The front of the meter is a clear plastic window, and everything behind it shows. We want a cover piece on that window which frames the display and hides the rest. Volume: 200,000 a year.

Positions are from the window's centre, y up, in mm. The window is flat, 30.4×38.6 with corners of radius 0.8, and lies in a recess of 30.8×39.0. The recess goes on for 0.5 in front of the window before its bevelled frame begins; the piece should not stand above that.

The display glass behind is 30×19.4, centred at (0, 6.3). Its digits fill x=-13.4 to 12.2 and y=-2.1 to 6.1, and contact pins run along its lower edge. A signal LED, 3 across, sits at (-2.7, -12.9); its light must get out, but its rim should not show.

People wipe the front now and then. Assembly is by hand, and nothing may need curing.

Nothing here carries load, so a film with an adhesive back is enough. It is grey polycarbonate, 0.5 thick together with its adhesive, which fills the recess exactly up to the frame; a film of 0.5 before the adhesive would stand above it. A steel-rule die cuts outline and holes in flat film, and the adhesive needs no curing.

The outline follows the window, 30.4 x 38.6 with 0.8 corners, which leaves 0.2 to the recess all round for placing it by hand.

The display opening is 27.2 x 17.4, centred on the glass. It covers the glass edges by 1.4 at the sides and 1.0 at top and bottom, and hides the contact pins. Seen straight on, all digits are in view, the nearest 0.2 from the edge; the view from the side is to be tested.

The LED's hole is 2.3 across, smaller than the LED, so only the middle of its dome shows.

The part in OpenSCAD (millimetres):

```openscad
// Faceplate.

$fn = 96;

plate_w = 30.4;
plate_h = 38.6;
plate_r = 0.8;
film = 0.5;
view_w = 27.2;
view_h = 17.4;
view_y = 6.3;
led_at = [-2.7, -12.9];
led_hole = 2.3;

module rounded_rectangle(w, h, r) {
    offset(r = r)
        square([w - 2 * r, h - 2 * r], center = true);
}

module plate() {
    linear_extrude(height = film)
        difference() {
            rounded_rectangle(plate_w, plate_h, plate_r);
            translate([0, view_y])
                square([view_w, view_h], center = true);
            translate(led_at)
                circle(d = led_hole);
        }
}

plate();
```
